A light boom over a robot's forearm carries hoses. Its post has to be fixed to a machined pad on the arm, and this is the piece between them.

Origin: the middle of the pad's four M5 threads, which lie at X ±15, Y ±16.5. The post is a slotted aluminium profile, 40 mm along X and 20 mm along Y, centred at X 3. Its end has two M5 threads, at X -7 and X 13. Below those two points the pad has recesses 10 mm wide and 6 mm deep.

Someone may snag a hose: take 20 N, up or down, at the boom's tip, 424 mm ahead of the post's middle. The post must be removable with its foot as one unit. It rides on the arm, so keep it light. 300 a year.

The post's threads face down and the pad's face up, so a plain plate with two sets of holes joins them. It is laser-cut from 5 mm 6061-T6, 48 mm square.

The post is screwed on first, from below; those two heads hang into the pad's recesses, so the plate lies flat. Four screws from above then hold the plate. Their 8.5 mm heads stay 2 mm clear of the post's sides, so post and foot come off together.

The snag is worst when it pulls up: the post then tips about its rear edge, 20 mm behind its middle, with 20 N × 444 mm = 8.9 N m. Its front screw lifts the plate with 8,880 × 30 / (30² + 10²) = 266 N. Between the pad's screws, 33 mm apart, that bends the plate with 2.2 N m. If only 20 mm of its width works, the stress is 2,200 / (20 × 5² / 6) = 26 MPa, a small part of what this alloy bears.

CAD program (FreeCAD, mm):

```python
"""Post foot. The brief's origin, the middle of the pad's four threads, is at X 127, Y -10 here; the plate lies on the pad at z = 0."""

import FreeCAD as App
import Part
from FreeCAD import Vector


def grid(width, height, about=(0, 0)):
    return [(about[0] + i * width / 2, about[1] + j * height / 2) for i, j in ((-1, -1), (1, -1), (1, 1), (-1, 1))]


CLEAR = {3: 3.4, 4: 4.5, 5: 5.5, 6: 6.6, 8: 9, 10: 11, 16: 18}
POST_AT = (130, -10)
PAD_HOLES = grid(30, 33, (POST_AT[0] - 3, POST_AT[1]))
POST_CORES = [(-10, 0), (10, 0)]
FOOT_PLATE = 5

piece = Part.makeBox(48, 48, FOOT_PLATE, Vector(POST_AT[0] - 3 - 48 / 2, POST_AT[1] - 48 / 2, 0))
corners = [e for e in piece.Edges if e.BoundBox.ZLength > FOOT_PLATE / 2]
piece = piece.makeFillet(5, corners)

places = PAD_HOLES + [(POST_AT[0] + u, POST_AT[1] + v) for u, v in POST_CORES]
openings = [Part.makeCylinder(CLEAR[5] / 2, FOOT_PLATE + 2, Vector(x, y, -1)) for x, y in places]

result = piece.cut(openings)
Part.show(result)
```
